This is the front piece of the white band round a robot's base, between a laser scanner's slit and the column's covers. It hides the deck's edge and holds a distance sensor.

Datum: the robot's upright middle axis and the deck's underside. The skin follows a radius of 285 mm. The deck is 5 mm thick, with its edge at 280.5 mm, and has 4.5 mm holes 101 mm to each side and 251 mm forward. Neighbouring bands begin 34.6° to each side of straight ahead. The cover above starts 8 mm up; the scanner's top is 26 mm down.

The sensor looks straight ahead, 8 mm below the datum. It is 12 mm across, flush with the skin, and its 15 mm collar sits 3 mm behind its face.

Hands will press on it with 50 N. 50 a year, indoors, painted to match the covers.

A curved wall with an inward lip, bosses and a sensor hole would need a costly mould, and 50 a year do not pay for one. I print it in PETG, lying on its lip, then fill and paint it.

The wall is 3 mm thick, so the sensor's collar seats against its back with the face flush; the hole is 12.3 mm. The band spans 69°, which leaves a seam of about 0.5 mm at each neighbour. It stands 28 mm high: its top hides the deck's edge and stays 1 mm below the cover, and its foot is 5 mm above the scanner.

Two 14 mm bosses rise from the lip to the deck's underside. Each has a 5 mm hole, 10 mm deep, for a melted-in M4 insert, so the screws go in from above and out of sight. The lip is 3 mm thick and reaches 22 mm in from the skin, which carries the bosses whole. A 1.5 mm chamfer breaks the lower outer edge.

The part in build123d (millimetres):

```python
"""Centre band. Its foot is at z = 0, so the deck's underside is at z = 21; the front is toward -y."""

import math
from functools import cache
from build123d import *

WIDTH = 452
LENGTH = 570
NOSE_R = LENGTH / 2  # front and rear are arcs about the middle of the axle
CORNER_R = 60
SIDE_DRAFT = 1.5  # the flat sides lean in from the seam, for the forming tools
WALL = 3
SEAM = 1  # gap between covers
BAND_Z = 224
SHELL_Z = 253
BASE_TOP = SHELL_Z - SEAM
BAND_SPLIT = 34.5  # degrees from the front to the band's seams
BAND_LIP, BAND_LIP_END = 22, -25
BAND_SCREWS = [(101, -251)]
SONAR_D, SONAR_Z, SIDE_SONAR_Y = 12, 237, -120
DECK_Z = 245
INSERT_D, INSERT_L = 5, 8  # heat-set insert M4
UP, DOWN, RIGHT, FRONT, BACK = (Rot(*a) for a in [(0, 0, 0), (180, 0, 0), (0, 90, 0), (90, 0, 0), (-90, 0, 0)])  # where a piece's z points
ON = (Align.CENTER, Align.CENTER, Align.MIN)
SIDES = (-1, 1)


def slope(degrees):
    return math.tan(math.radians(degrees))


def both_sides(*points):
    return [(side * x, y) for x, y in points for side in SIDES]


def flat(place):
    return place.position.X, place.position.Y


def bores(d, depth, places):
    """Holes in the open part, from each place along its z."""
    with Locations(*places):
        Cylinder(d / 2, depth, align=ON, mode=Mode.SUBTRACT)


def block(x, y, z, mode=Mode.ADD):
    """A box between two limits on each axis."""
    with Locations((sum(x) / 2, sum(y) / 2, sum(z) / 2)):
        Box(*(abs(b - a) for a, b in (x, y, z)), mode=mode)


@cache
def plan(inset=0, corner=None, front=False):
    """The robot's outline from above, drawn in by inset. For a front half, the sides run on straight past the seam."""
    half, lean = WIDTH / 2 - inset, LENGTH * slope(SIDE_DRAFT)
    side = [(half - lean, -LENGTH), *([(half + lean, LENGTH)] if front else [(half, 0), (half - lean, LENGTH)])]
    with BuildSketch() as outline:
        Circle(NOSE_R - inset)
        Polygon(*side, *[(-x, y) for x, y in reversed(side)], align=None, mode=Mode.INTERSECT)
        fillet([v for v in outline.vertices() if abs(v.X) > half / 2 and abs(v.Y) > 1], corner or CORNER_R - inset)
    return outline.sketch


def prism(inset, bottom, top, mode=Mode.ADD, front=True):
    extrude(Pos(0, 0, bottom) * plan(inset, front=front), top - bottom, dir=(0, 0, 1), mode=mode)


def on_nose(angle, inset, z):
    """A place inside the front arc, its -y toward the skin."""
    return Rot(0, 0, angle) * Pos(0, inset - NOSE_R, z)


def on_side(side, y, inset, z):
    """A place inside a flat side, its -y toward the skin."""
    return Pos(side * (WIDTH / 2 - abs(y) * slope(SIDE_DRAFT)), y, z) * Rot(0, 0, side * (90 + math.copysign(SIDE_DRAFT, y))) * Pos(0, inset, 0)


SONARS = [on_side(-1, SIDE_SONAR_Y, 0, SONAR_Z) * FRONT, on_nose(0, 0, SONAR_Z) * FRONT, on_side(1, SIDE_SONAR_Y, 0, SONAR_Z) * FRONT]
first = -BAND_SPLIT
last = BAND_SPLIT
screws = both_sides(*BAND_SCREWS)
sonar = SONARS[1]

boss = DECK_Z - BAND_Z
with BuildPart() as piece:
    prism(0, 0, BASE_TOP - BAND_Z)
    chamfer(piece.edges().group_by(Axis.Z)[0], 1.5)
    prism(WALL, WALL, BASE_TOP - BAND_Z, Mode.SUBTRACT)
    prism(BAND_LIP, 0, WALL, Mode.SUBTRACT)
    block((WALL + 1 - WIDTH / 2, WIDTH / 2 - WALL - 1), (BAND_LIP_END, 0), (0, WALL), Mode.SUBTRACT)
    with BuildSketch():
        Polygon((0, 0), *(flat(on_nose(a, -LENGTH, 0)) for a in (first, (first + last) / 2, last)), align=None)
    extrude(amount=BASE_TOP, mode=Mode.INTERSECT)
    block((-WIDTH, WIDTH), (-SEAM / 2, 1), (0, BASE_TOP), Mode.SUBTRACT)
    with Locations(*[(x, y, WALL) for x, y in screws]):
        Cylinder(7, boss - WALL, align=ON)
    bores(INSERT_D, INSERT_L + 2, [Pos(x, y, boss) * DOWN for x, y in screws])
    bores(SONAR_D + 0.3, 2 * WALL, [Pos(0, 0, -BAND_Z) * sonar * Pos(0, 0, -WALL - 1)])

result = piece.part
```
